This piece closes the front of a boat's underwater motor and carries the motor in its duct. 600 a year, in salt water.

From the can's forward face, forward positive:

- Can: 46 mm outside, bore 40 mm, widened to 41 mm over the last 7.7 mm. Four M3 countersunk holes at -5 mm, on the diagonals.
- A 688 bearing (8 × 16 × 5 mm) on the shaft lies from -15 to -10 mm and must float. The shaft ends at -9.5 mm, the windings at -18 mm.
- Duct: four recesses, open forward, from +0.9 mm; floor diameter 83 mm. The top one is 14.2 mm wide, the side and bottom ones 8.2 mm. These three have M3 countersunk holes at +8 mm.
- Three 3 mm leads go from the windings, about 13 mm off the axis, to a 10 mm stem, 12 mm deep in the top recess at +8 mm. The stem is glued into this piece and potted round the leads, which keeps the water out there.
- Load: 180 N forward. The can stays watertight.

The recesses are open forward, so the thrust rests on the duct screws. The top arm has none to balance the bottom one, so the two at the sides, level with the axis, take it all, 90 N each. An arm 8 mm wide and 14 mm long along the axis is bent at its root by 90 × 18 mm: 6 MPa. The arms could be thinner for strength, but they also hold M3 threads.

6061-T6 is turned from both sides, then the disc is milled away between four arms, with 4.5 mm radii at the hub. Hard anodising guards it against salt water.

The spigot is 39.95 mm, with a groove that leaves a 1.5 mm O-ring 1.15 mm up to the can's bore: a squeeze of 23 %. A wider step fills the can's mouth and takes its four screws. The bearing seat is longer than the bearing, so the shaft can grow. It is bored to 16 H7, which is 0 to 0.018 mm over the bearing's nominal 16 mm, and masked: hard anodising would close it by 0.025 to 0.05 mm and grip the bearing, and the seat lies dry without it. The spigot would grow by as much, which would take up half to all of its 0.05 mm of play in the can, so it is turned smaller by the coat's growth and finishes at 39.95 mm. The model has the finished sizes, with the seat in the middle of H7.

The top arm is 14 mm wide because a 10 mm bore runs down it. An 8 mm hole from the windings meets that bore. A rounded nose leads the water in.

CAD program (OpenSCAD, mm):

```openscad
// Motor base: x forward along the motor's axis, z up; the can's forward face is at x = 125. Sizes are as finished, over the hard anodising.

$fn = 180;
eps = 0.01;

PITCH = [[2, 0.4], [3, 0.5], [4, 0.7], [5, 0.8], [6, 1]]; // ISO 261 coarse
DIAGONALS = [45, 135, 225, 315];
ARM_X = 133;
ARM_LENGTH = 14;
ARM_D = 83;
ARMS = [[0, 14], [90, 8], [180, 8], [270, 8]]; // angle from the top, thickness
ARM_ROOT = 4.5;
POD_D = 46;
CAN_X = [50, 69, 125]; // aft end, the stator's shoulder, forward end
CAN_BORES = [39, 40];
CAN_RELIEF = 1;
CAN_RELIEF_X = [56.3, 117.3];
CAN_SCREW_X = [54, 120];
SPIGOT_FIT = 0.05;
ORING_GROOVE = 2.2;
ORING_DEPTH = 1.15;
ORING_X = [59.3, 113];
FORE_BEARING = [8, 10.6, 16, 5]; // 688
FORE_BEARING_X = 110;
BASE_X = [109, 147]; // spigot's face, nose
LEAD_R = 13.2;
LEAD_HOLE = 8;
PLUG_BORE = 10;

// A blind hole that ends in the drill's point.
module drilled(d, depth) {
    rotate_extrude()
        polygon([[0, 2], [d / 2, 2], [d / 2, -depth], [0, -depth - 0.3 * d]]);
}

// A tapped hole and its core hole, for a screw that goes in so far.
module tapped(d, engaged) {
    pitch = lookup(d, PITCH);
    thread = engaged + 2 * pitch;
    hole = engaged + 4 * pitch;
    core = (d - pitch) / 2;
    rotate_extrude()
        polygon([[0, 2], [d / 2, 2], [d / 2, -thread], [core, -thread],
                 [core, -hole], [0, -hole - 0.6 * core]]);
}

// A place on a cylinder about x, so many degrees from the top, with z pointing outward.
module radial(x, angle, r) {
    rotate([angle, 0, 0]) translate([x, 0, r]) children();
}

ARM_AFT = ARM_X - ARM_LENGTH / 2;
ARM_FORE = ARM_X + ARM_LENGTH / 2;

// A solid of revolution about x, from its half section (x, radius).
module lathed(points) {
    rotate([0, 90, 0])
        rotate_extrude()
            polygon([for (p = points) [p[1], p[0]]]);
}

module sleeve(x0, x1, inner, outer) {
    lathed([[x0, inner / 2], [x1, inner / 2], [x1, outer / 2], [x0, outer / 2]]);
}

module oring_groove(x, bore_d) {
    sleeve(x - ORING_GROOVE / 2, x + ORING_GROOVE / 2, bore_d - 2 * ORING_DEPTH, bore_d + 1);
}

FORE_MOUTH = (CAN_BORES[1] + CAN_RELIEF) / 2;
FORE_SPIGOT = (CAN_BORES[1] - SPIGOT_FIT) / 2;
FORE_STEP = FORE_MOUTH - SPIGOT_FIT;
CAN_ENGAGED = 5.5;
BASE_OUTSIDE = [
    [BASE_X[0], FORE_SPIGOT - 0.5],
    [BASE_X[0] + 0.5, FORE_SPIGOT],
    [CAN_RELIEF_X[1] - 0.5, FORE_SPIGOT],
    [CAN_RELIEF_X[1], FORE_STEP],
    [CAN_X[2], FORE_STEP],
    [CAN_X[2], POD_D / 2],
    [ARM_AFT, POD_D / 2],
    [ARM_AFT, ARM_D / 2],
    [ARM_FORE, ARM_D / 2],
    [ARM_FORE, POD_D / 2 - 1]
];
NOSE_RADIUS = (pow(POD_D / 2 - 1, 2) + pow(BASE_X[1] - ARM_FORE, 2)) / (2 * (BASE_X[1] - ARM_FORE));
NOSE_ANGLE = asin((POD_D / 2 - 1) / NOSE_RADIUS);
NOSE_STEPS = 24;
NOSE = [
    for (i = [1 : NOSE_STEPS])
        let (a = NOSE_ANGLE * (1 - i / NOSE_STEPS))
        [BASE_X[1] - NOSE_RADIUS + NOSE_RADIUS * cos(a), NOSE_RADIUS * sin(a)]
];
SEAT_END = FORE_BEARING_X + FORE_BEARING[3] + 0.5; // the forward bearing floats
SEAT_R = FORE_BEARING[2] / 2 + 0.0045; // the middle of 16 H7; masked from the anodising
BASE_INSIDE = [
    [SEAT_END + 1.5, 0],
    [SEAT_END + 1.5, 6],
    [SEAT_END, 6],
    [SEAT_END, SEAT_R],
    [BASE_X[0] + 0.4, SEAT_R],
    [BASE_X[0], SEAT_R + 0.4]
];
ARM_ENGAGED = 7;
LEAD_DEPTH = 26;
PLUG_DEPTH = 29.5;
HUB_D = POD_D + 1;

// The hub and its four arms, seen along the axis.
module spider() {
    offset(r = -ARM_ROOT) offset(delta = ARM_ROOT) {
        circle(d = HUB_D);
        for (arm = ARMS)
            rotate(arm[0])
                translate([-arm[1] / 2, 0])
                    square([arm[1], ARM_D]);
    }
}

module base() {
    difference() {
        lathed(concat(BASE_INSIDE, BASE_OUTSIDE, NOSE));

        // the gaps between the arms
        translate([ARM_AFT - eps, 0, 0])
            rotate([90, 0, 90])
                linear_extrude(ARM_LENGTH + 2 * eps)
                    difference() {
                        circle(d = ARM_D + 2);
                        spider();
                    }

        oring_groove(ORING_X[1], CAN_BORES[1]);
        radial(ARM_X, 0, ARM_D / 2) drilled(PLUG_BORE, PLUG_DEPTH);
        translate([BASE_X[0], 0, LEAD_R])
            rotate([0, -90, 0])
                drilled(LEAD_HOLE, LEAD_DEPTH);

        for (angle = DIAGONALS)
            radial(CAN_SCREW_X[1], angle, FORE_STEP) tapped(3, CAN_ENGAGED);
        for (i = [1 : 3])
            radial(ARM_X, ARMS[i][0], ARM_D / 2) tapped(3, ARM_ENGAGED);
    }
}

base();
```
